Design the upright behind the rear axle of a 1:6 buggy. It ties dampers, camber links, hinge pins and roll cage to the deck. Datum: deck top, centreline, rear axle line; y rearward.

- Deck holes, 4.4 mm: (±30, 41.2), screwed from below.
- Hinge pins, 5.95 mm: x = ±43, z = 10; free length y = 36 to 46.3.
- Damper eyes, 10 mm wide: centres (±60, 22, 119), each on a 7 mm bush with an M4 bolt; 280 N.
- Camber link balls, 14 mm long, for 3.9 mm screws: centres (±45, 0, 72); 115 N sideways.
- Cage rails end at (±45, 36.2, 120), for 4.2 mm screws from behind.
- Throttle return spring: anchor at (36, 28, 86), 9 N.
- A 75 mm gear, centre z = 39.3, reaches y = 37.5 between x = 11 and 21.
- A 62 mm air filter passes overhead, fore and aft: its axis is at x = -2, z = 133 where y = 41, and rises 8° rearward.

Grit, fuel, heat from a nearby engine. 2,000 a year.

Six kinds of connection meet here at different depths, which suits one injection moulding in PA6-GF30 better than a plate with brackets. The main plate is 10 mm thick, a 3.6 mm web inside a 3 mm rim, and stands 126 mm above the deck. Between the dampers its top dips to 94 mm, about 7 mm under the air filter.

The gear reaches 1.3 mm past the plate's front face, so an arch 46 mm wide and 66 mm high straddles it.

Round studs reach forward to the dampers and links. The camber stud is the long one: 115 N × 36 mm on a cored 12.3 mm root gives about 24 MPa. The damper studs are 13 mm, with a seat for the bush in front and a hexagon pocket behind that holds the lock nut.

The cage screws pass through 10 mm bosses. A small lug carries the return spring's screw. Everything but the foot and lug holes draws fore and aft; side cores make those.

The part in CadQuery (millimetres):

```python
"""Rear tower. Here y = 0 is the middle of the plate, 41.2 behind the axle line, and z = 36 is the deck's top."""

from math import radians, sqrt, tan
import cadquery as cq

WHEELBASE = 480
DECK = 36
DRAFT = 1
WEB = 3.6
RIB = 3
HOLDER = 10
PILOT = 3.4
CLEAR = 4.4
PILOT_DEPTH = 14
FINE_PILOT = 3.2
SMALL_PILOT = 2.3
BOLT_HOLE = 4.2
PIN_HOLE = 6.1
PIN_TUBE = 12
END_PLAY = 0.2
BALL_HALF = 7
REAR_PIN = (43, 46)
LINK_IN = (45, 108)
REAR_BACK = 36
REAR_FEET = 30
REAR_DAMPER_TOP = (60, 155)
REAR_DAMPER_Y = 22
EYE_WIDE = 10
BUSH_D = 7
BUSH_SPIGOT = 8
NUT_POCKET = 4
ROD_Z = 129.5
ROD_OVER = 7.5
RETURN_AT = (36, 508)
RAIL_X = 45
RAIL_FOOT = (506, 156)
SIDES = {1: "left", -1: "right"}
THROTTLE_FACE = ROD_Z - ROD_OVER
RETURN_SEAT = THROTTLE_FACE + 0.1


def outline(corners, start=0):
    """A closed wire through corners (x, z) or (x, z, radius), the first of them sharp."""
    points = [cq.Vector(c[0], c[1], 0) for c in corners]
    wire = cq.Workplane("XZ").workplane(offset=start).moveTo(*corners[0])
    for k in range(1, len(corners)):
        corner = points[k]
        if len(corners[k]) == 2:
            wire = wire.lineTo(corner.x, corner.y)
            continue
        a, b = ((points[j % len(points)] - corner).normalized() for j in (k - 1, k + 1))
        leg = corners[k][2] / tan(a.getAngle(b) / 2)
        near, far = corner + a * leg, corner + b * leg
        wire = wire.lineTo(near.x, near.y).tangentArcPoint((far.x, far.y), relative=False)
    return wire.close()


def mirrored(half):
    """The corners of a half outline, and those of its mirror image."""
    return [*half, *((-c[0], *c[1:]) for c in reversed(half) if c[0])]


def ribbed(corners):
    """A holder's plate: a web inside a rim."""
    half = outline(corners).extrude(HOLDER / 2, taper=DRAFT)
    pocket = outline(corners, HOLDER / 2).offset2D(-RIB).extrude(-(HOLDER - WEB) / 2, taper=DRAFT)
    return half.cut(pocket).mirror("XZ", union=True)


def rod(a, b, d, end_d=None):
    a, b = cq.Vector(*a), cq.Vector(*b)
    way = b - a
    if end_d:
        solid = cq.Solid.makeCone(d / 2, end_d / 2, way.Length, a, way)
    else:
        solid = cq.Solid.makeCylinder(d / 2, way.Length, a, way)
    return cq.Workplane(obj=solid)


def boss(x, z, d, back, front):
    """A round that narrows with draft from the plate's middle to its back and front ends."""
    ends = [rod((x, 0, z), (x, y, z), d, d - 2 * abs(y) * tan(radians(DRAFT))) for y in (back, front)]
    return ends[0].union(ends[1])


def pilot(mouth, end, d):
    """A cored hole, d across half way down, with draft."""
    taper = (cq.Vector(*end) - cq.Vector(*mouth)).Length * tan(radians(0.6))
    return rod(mouth, end, d + taper, d - taper)


def foot(body, x):
    """An upright boss for a screw that comes up through the chassis plate."""
    at = (x, 0, DECK)
    return body.union(rod(at, (x, 0, DECK + PILOT_DEPTH + 2), 8.6)).cut(pilot(at, (x, 0, DECK + PILOT_DEPTH), PILOT))


def pin_eye(body, x, z):
    return body.union(boss(x, z, PIN_TUBE + 1.5, HOLDER / 2, -HOLDER / 2)).cut(
        rod((x, -HOLDER, z), (x, HOLDER, z), PIN_HOLE)
    )


def stud(body, x, z, length, d, depth):
    """A boss that reaches forward from a tower, cored from behind, for a pivot screw."""
    return (
        body.union(boss(x, z, 12.5, HOLDER / 2, -length))
        .cut(pilot((x, -length, z), (x, depth - length, z), d))
        .cut(rod((x, HOLDER / 2, z), (x, depth - length + 2, z), 6, 5.4))
    )


def damper_stud(body, x, z, length):
    """The same for a damper's top eye: the pivot bush stands in its end, and a lock nut lies in a pocket behind."""
    seat, nut_seat = (x, BUSH_SPIGOT - length, z), HOLDER / 2 - NUT_POCKET
    nut = (
        cq.Workplane("XZ", origin=(x, HOLDER / 2, z))
        .polygon(6, 2 * 7.25 / sqrt(3))
        .extrude(NUT_POCKET, taper=DRAFT)
    )
    return (
        body.union(boss(x, z, 13, HOLDER / 2, -length))
        .cut(rod((x, -length, z), seat, BUSH_D + 0.3, BUSH_D + 0.15))
        .cut(rod(seat, (x, 0, z), BOLT_HOLE + 0.02 * (length - BUSH_SPIGOT), BOLT_HOLE))
        .cut(rod((x, 0, z), (x, nut_seat, z), BOLT_HOLE))
        .cut(nut)
    )


outer = [(46, DECK), (51, 46, 6), (44, 62, 10), (53, 108, 20), (53, 136, 10), (66.5, 152, 5), (63.5, 161, 5), (38, 162, 4), (36, 144, 8), (22, 130, 12)]
arch = [(-23, DECK), (-23, 102, 16), (23, 102, 16), (23, DECK)]
middle = REAR_BACK + END_PLAY + HOLDER / 2

part = ribbed([*mirrored(outer), *arch])
for side in SIDES:
    part = foot(part, side * REAR_FEET)
    part = damper_stud(part, side * REAR_DAMPER_TOP[0], REAR_DAMPER_TOP[1], middle - REAR_DAMPER_Y - EYE_WIDE / 2 - END_PLAY)
    part = stud(part, side * LINK_IN[0], LINK_IN[1], middle - BALL_HALF, FINE_PILOT, 13)
    x, z = side * RAIL_X, RAIL_FOOT[1]
    part = part.union(boss(x, z, 10, HOLDER / 2, -HOLDER / 2)).cut(rod((x, -HOLDER, z), (x, HOLDER, z), CLEAR))
    part = pin_eye(part, side * REAR_PIN[0], REAR_PIN[1])

x, y = RETURN_AT[0], RETURN_AT[1] - WHEELBASE - middle
low, high = RETURN_SEAT - 8, RETURN_SEAT - y * tan(radians(DRAFT))
lug = (
    cq.Workplane("XZ", origin=(x, 0, (low + high) / 2))
    .placeSketch(cq.Sketch().rect(7, high - low).vertices().fillet(1))
    .extrude(4 - y, taper=DRAFT)
)
part = (
    part.union(lug)
    .cut(rod((x, y, RETURN_SEAT - 9), (x, y, RETURN_SEAT + 1), SMALL_PILOT))
    .cut(rod((x, HOLDER / 2, RETURN_SEAT - 4), (x, y + 3.5, RETURN_SEAT - 4), 3.6, 3.2))
)
for side in SIDES:
    for way in (1, -1):
        a, b = ((side * REAR_PIN[0], way * thick / 2, DECK + 3.5) for thick in (HOLDER, WEB))
        part = part.cut(rod(a, b, 2.5, 2.3))

result = part
```
